We need the ramp of a combat robot's front wedge, two a year. Opponents ride up it with 270 N, and in a wall ram it may take 14 kN on its front edge.

It lies on two side cheeks, each 9.53 mm thick, with their middles 180.1 mm either side of the centreline. Their straight top edges slope at 23 degrees to the floor. Measure from the wheel axle, 135 mm above the floor: the edges run parallel to a sloping line through it, 36 mm above that line. Each has M5 threads 162, 261 and 360 mm down the slope from the axle.

The front edge must lie on the floor and get under other robots, and nothing may stand proud of the ramp. Behind, a frame swings within 135 mm of the axle. The tyres' inner faces are 199 mm from the centreline. Keep it under 0.8 kg.

The mass limit settles the material. At 376 x 219.5 x 3.04 mm the plate weighs 0.70 kg in 7075; the same plate in steel would weigh 2 kg. With 270 N in the middle of the 360 mm between cheeks, bending is about 72 MPa.

It is a flat laser-cut blank. The lip is then ground underneath at 23 degrees over 6.2 mm, so that it lies flat on the floor and ends in a 0.4 mm land instead of a feather edge that would curl. The corners have 2 mm radii.

Four countersunk M5 screws hold it, in sinks 10.4 mm across. The sinks go 2.45 mm deep, so the heads lie flush and 0.6 mm of straight hole remains. In the ram each screw takes 3.5 kN in shear, about 250 MPa, so they must be high-strength. Whether the lip stays straight under 14 kN is to be tested.

The rear edge stops 217 mm down the slope from the axle, well clear of the swinging frame. The threads at 162 mm stay empty: a plate that reached them would weigh about 0.9 kg.

The model, in CadQuery:

```python
"""Wedge plate. x runs up the slope from the axle, y across from the centreline; z = 0 is the underside, 36 above the sloping line through the axle."""

import cadquery as cq
from math import cos, radians, sin

WEDGE_SLOPE = 23
PLATE = 12.7  # half inch aluminium
CLEAR = {4: 4.5, 5: 5.5, 6: 6.6, 8: 8.4, 10: 10.5}
SIDE_Z = 160
OUTER_Z = SIDE_Z + PLATE
TYRE_R = 135
CHEEK_R = 36
CHEEK_T = 9.53
BUSH_FLANGE_T = 2
WEDGE_PLAY = 0.6  # each side, between the frame and the wedge
CHEEK_Z = OUTER_Z + WEDGE_PLAY + BUSH_FLANGE_T
WEDGE_HALF = 188
WEDGE_PLATE_T, WEDGE_PLATE_TOP, LIP_LAND = 3.04, -217, 0.4
WEDGE_SCREW_X = -360
WEDGE_SCREW_PITCH = 99
CHEEK_THREAD_XS = [WEDGE_SCREW_X + k * WEDGE_SCREW_PITCH for k in range(3)]  # the third lies bare behind the plate
WEDGE_SINK_D = 10.4


def floor_x(y, lift=0):
    """Where the wedge's line at height y comes down to lift above the floor."""
    return (lift - TYRE_R - y * cos(radians(WEDGE_SLOPE))) / sin(radians(WEDGE_SLOPE))


LIP_X = floor_x(CHEEK_R + WEDGE_PLATE_T - LIP_LAND)

WEDGE_SCREWS = [(x, s * (CHEEK_Z + CHEEK_T / 2)) for s in (1, -1) for x in CHEEK_THREAD_XS if x < WEDGE_PLATE_TOP]

# the lip is bevelled underneath, to lie flat on the floor
bevel = (
    cq.Workplane("XZ")
    .polyline([(LIP_X, 0), (floor_x(CHEEK_R), 0), (LIP_X, WEDGE_PLATE_T - LIP_LAND)])
    .close()
    .extrude(WEDGE_HALF, both=True)
)

plate = (
    cq.Workplane("XY", origin=(LIP_X, 0, 0))
    .box(WEDGE_PLATE_TOP - LIP_X, 2 * WEDGE_HALF, WEDGE_PLATE_T, centered=(False, True, False))
    .edges("|Z")
    .fillet(2)
    .cut(bevel)
    .faces(">Z")
    .workplane(origin=(0, 0, 0))
    .pushPoints(WEDGE_SCREWS)
    .cskHole(CLEAR[5], WEDGE_SINK_D, 90)
)

result = plate
```
